Two things pull on the end of the drive crank in our hand-worked 6 kV switches: the rod from the operating lever, and an over-centre spring. One pin has to carry both.

Measure from the crank's inner face. The crank fills 0 to 8 mm and has a 12.2 mm hole; the pin must not turn in it or stand out behind it. The rod lies from 8.5 to 16.5 mm, with a 12.3 mm hole, and turns on the pin as the crank swings through 90°. The spring's hook is a loop of 4 mm wire, 18 mm inside, in the plane at 33 mm. The spring is 26 mm in outside diameter, so it takes the room from 20 to 46 mm.

The rod pulls or pushes with up to 1.2 kN, the spring pulls with up to 450 N. Neither may wander along the pin. The switch room is unheated, down to -45 °C. Make 240 a year, four per station.

The rod leaves no room for a weld at the crank's outer face, so the pin is welded at the inner one. It stands free in its 12.2 mm hole, and is a cantilever from that weld. If both forces peaked together in one direction, the moment there would be 450 x 33 + 1200 x 12.5 = 29.9 N m. On 12 mm diameter, with a modulus of 170 mm³, that is 176 MPa, which mild steel S235 carries, as it yields at 235 MPa. This steel can also be welded to the crank, which stops the pin turning without a head behind it.

A square inner end, flush with the crank, would leave no groove for the weld. That end therefore has a chamfer of 3 mm x 45°, which is filled with weld and ground flush. In a weld 3 mm deep, the moment causes a shear stress of 29 900 / (π x 6² x 3) = 88 MPa, which it carries.

It is turned from bar, 48 mm long, with two grooves. The first, 10 mm in diameter, starts at 17 mm and takes an E-clip that keeps the rod on with 0.5 mm of play on either side. The clip ends before the spring's room begins at 20 mm. The stress in this groove is 450 x 16 / 98 = 73 MPa.

The second groove is 8 mm in diameter and 5 mm wide, centred at 33 mm. The 18 mm loop slips over the pin's end, and its 4 mm wire drops in.

The surface under the rod stays free of paint.

CAD program (build123d, mm):

```python
"""Crank pin."""

from build123d import *

PIN_D = 12
PIN_CHAMFER = 0.5
WELD_CHAMFER = 3  # at the inner end; filled with weld and ground flush
PIN_HEAD = (18, 3)
CRANK_T = 8
CRANK_X = 399
ROD_T = 8
PLAY = 0.5
SPRING_X = 428
GROOVE_D, HOOK_GROOVE_D, HOOK_GROOVE_W = 10, 8, 5
E_CLIP = {6: (12, 0.7), 10: (20, 1.2)}  # by groove: outside, thickness
X, Y, Z = Vector(1, 0, 0), Vector(0, 1, 0), Vector(0, 0, 1)
CUT = Mode.SUBTRACT


def sweep_straight(sketch, axis, start, end, mode=Mode.ADD):
    plane, way = {"X": (Plane.YZ, X), "Y": (Plane.XZ, Y), "Z": (Plane.XY, Z)}[axis]
    extrude(Pos(way * start) * plane.location * sketch, amount=end - start, dir=way, mode=mode)


def outline(points):
    """A polygon; a third number in a point rounds that corner."""
    with BuildSketch(mode=Mode.PRIVATE) as sketch:
        with BuildLine():
            Polyline([p[:2] for p in points], close=True)
        make_face()
        for u, v, radius in (p for p in points if len(p) == 3):
            fillet(sketch.vertices().sort_by_distance((u, v, 0))[0], radius)
    return sketch.sketch


def oblong(u0, u1, v0, v1, radius=0):
    return [(u, v, radius) if radius else (u, v) for u, v in ((u0, v0), (u1, v0), (u1, v1), (u0, v1))]


def rounds(axis, d, centres, start, end, mode=Mode.ADD):
    with BuildSketch(mode=Mode.PRIVATE) as sketch:
        with Locations(*centres):
            Circle(d / 2)
    sweep_straight(sketch.sketch, axis, start, end, mode)


def turned(profile, mode=Mode.ADD):
    """Revolves points (r, z) about Z."""
    revolve(Plane.XZ * outline(profile), Axis.Z, mode=mode)


def ring(outer, inner, start, end, mode=Mode.ADD):
    turned(oblong(inner / 2, outer / 2, start, end), mode)


ORIGIN = [(0, 0)]
PIN_GRIP, CLIP_GROOVE_W = CRANK_T + ROD_T + 2 * PLAY, E_CLIP[GROOVE_D][1] + 0.05
CRANK_HOOK = SPRING_X - CRANK_X + CRANK_T / 2
d = PIN_D
length = CRANK_HOOK + 15
clip = PIN_GRIP
hook = CRANK_HOOK
head = False

with BuildPart() as part:
    turned([(0, 0), (d / 2 - WELD_CHAMFER, 0), (d / 2, WELD_CHAMFER), (d / 2, length - PIN_CHAMFER), (d / 2 - PIN_CHAMFER, length), (0, length)])
    if clip:
        ring(d, GROOVE_D, clip, clip + CLIP_GROOVE_W, CUT)
    if hook:
        ring(d, HOOK_GROOVE_D, hook - HOOK_GROOVE_W / 2, hook + HOOK_GROOVE_W / 2, CUT)
    if head:
        rounds("Z", PIN_HEAD[0], ORIGIN, -PIN_HEAD[1], 0)

result = part.part
```
